In the arm's turning base, this gear passes the motor's drive on to three planet gears, and a fixed cable pipe, 80 mm outside, runs up through its middle.

Heights count from its lower end. Two 6820 bearings (100 × 125 × 13) carry it, at 0 to 13 and 87 to 100 mm. The planets have 57 teeth of module 2.5, stand 142.5 mm from the axis and have their teeth at 16 to 34 mm. The motor's pinion has 28 teeth of module 2.5, stands 175 mm from the axis and has its teeth at 58 to 86 mm.

The pinion brings 72 N m at peak, and this gear turns at up to 970 rpm in grease. It must not touch the pipe. We need 4,000 a year.

The centre distances fix the teeth: 112 for the pinion and 57 for the planets. Both sets are cut on one hollow piece, so no joint has to carry the 4 × 72 = 288 N m between them.

The large wheel is 17 mm wide, at 68 to 85 mm, clear above the planets. Its tooth force is 288 ÷ 0.14 = 2.1 kN. The planet teeth run from 15 to 36 mm and overlap their mates at both ends. The 32 mm between the two sets lets a small hob run out.

The bore of 86 mm leaves 3 mm round the pipe and 7 mm of wall under the bearing seats.

It is 16MnCr5, case-hardened for the teeth, with ground seats 0.02 mm over size for a press fit. A bar blank would weigh about 50 kg for a finished gear of about 11, so the blank is forged, then turned all over and hobbed.

CAD program (CadQuery, mm):

```python
"""Centre gear."""

import math
import cadquery as cq

LEAD = 0.5
PRESS = 0.02
BACKLASH = 0.08


class Teeth:
    def __init__(self, module, count, start, end, thinned=BACKLASH):
        self.module = module
        self.count = count
        self.start = start
        self.end = end
        self.thinned = thinned


def polar(radius, angle):
    return radius * math.cos(math.radians(angle)), radius * math.sin(math.radians(angle))


def evenly(count, first=0):
    return tuple(first + 360 * k / count for k in range(count))


def tip(teeth):
    return teeth.module * (teeth.count + 2)


J1_WHEEL_TEETH = Teeth(2.5, 112, 68, 85)
J1_SUN_TEETH = Teeth(2.5, 57, 15, 36)


def rod(diameter, start, end):
    return cq.Workplane("XY", origin=(0, 0, start)).circle(diameter / 2).extrude(end - start)


def half_tooth(radius, module, count, pressure, backlash):
    """Half the angle that an involute tooth spans at a radius."""
    pitch, angle = module * count / 2, math.radians(pressure)
    roll = math.acos(min(pitch * math.cos(angle) / radius, 1))
    return math.degrees((math.pi * module / 2 - backlash) / (2 * pitch) + math.tan(angle) - angle - math.tan(roll) + roll)


def toothed(teeth):
    """The outline of a spur gear with a tooth on +x."""
    pitch = teeth.module * teeth.count / 2
    root = pitch - 1.25 * teeth.module
    radii = (max(pitch * math.cos(math.radians(20)), pitch - 0.9 * teeth.module), pitch, pitch + teeth.module + 0.05)
    halves = [half_tooth(r, teeth.module, teeth.count, 20, teeth.thinned) for r in radii]
    foot = halves[0] + math.degrees(0.16 * teeth.module / root)
    outline = cq.Workplane("XY", origin=(0, 0, teeth.start)).moveTo(*polar(root, -foot))
    for angle in evenly(teeth.count):
        rising, falling = ([polar(r, angle + side * h) for r, h in zip(radii, halves)] for side in (-1, 1))
        if angle:
            outline = outline.lineTo(*polar(root, angle - foot))
        outline = (
            outline.lineTo(*rising[0])
            .threePointArc(rising[1], rising[2])
            .lineTo(*falling[2])
            .threePointArc(falling[1], falling[0])
            .lineTo(*polar(root, angle + foot))
        )
    return outline.close()


def spur_gear(teeth):
    """A chamfered blank with its teeth cut."""
    blank = rod(tip(teeth), teeth.start, teeth.end).edges("%CIRCLE").chamfer(LEAD)
    return blank.intersect(toothed(teeth).extrude(teeth.end - teeth.start))


result = (
    rod(100 + PRESS, 0, 100)
    .union(rod(108, 13, 87).edges("%CIRCLE").chamfer(LEAD))
    .union(rod(124, J1_SUN_TEETH.end, J1_WHEEL_TEETH.start))
    .union(spur_gear(J1_SUN_TEETH))
    .union(spur_gear(J1_WHEEL_TEETH))
    .cut(rod(86, 0, 100))
    .faces("<Z or >Z")
    .edges()
    .chamfer(LEAD)
)
```
